- A 20 kg battery stands on two of these inside a robot's steel tub and is lifted out from above for service.
- Datum: middle of the part on the tub's floor; y along the robot.
- Battery feet: 4 mm thick, M8 x 14 screws from above at y ±135.
- Tub floor: 4 mm steel, 6.6 mm holes at y ±90, M6 x 12 screws from below.
- The battery's handles reach 220 mm above its feet; the deck is 251 mm above the floor.
- Braking and bumps: up to 3 g, 600 N for the pair.
- 120 a year.

The M8 screws reach 14 − 4 = 10 mm below the battery's feet, and must not touch the tub's floor or come through it. A 12 mm bar gives them 10 mm of thread and 2 mm to spare. It also keeps 19 mm between handles and deck.

I cut it from 12 mm 6061 plate by laser and tap four holes through. It is 30 mm wide and 298 mm long, which leaves 10 mm of metal beyond the M8 holes. The M6 screws from below get 8 mm of thread. They stay in place when the battery comes out, so service needs access from above only.

The forces are small: 600 N over four M8 screws is 150 N each. Thread length settles the thickness, not strength.

The model, in CadQuery:

```python
"""Battery runner."""

import cadquery as cq


def grid(us, vs):
    return [(u, v) for u in us for v in vs]


BATTERY_SCREWS = grid((-100, 100), (-135, 135))
RUNNER_T, RUNNER_SCREW_Y = 12, (-90, 90)

result = (
    cq.Workplane("XY")
    .box(30, 2 * BATTERY_SCREWS[-1][1] + 28, RUNNER_T, centered=(True, True, False))
    .edges("|Z")
    .fillet(5)
    .faces(">Z")
    .workplane(origin=(0, 0, 0))
    .pushPoints(grid((0,), RUNNER_SCREW_Y))
    .hole(6)
    .faces(">Z")
    .workplane(origin=(0, 0, 0))
    .pushPoints([(0, y) for _, y in BATTERY_SCREWS[:2]])
    .hole(8)
)
```
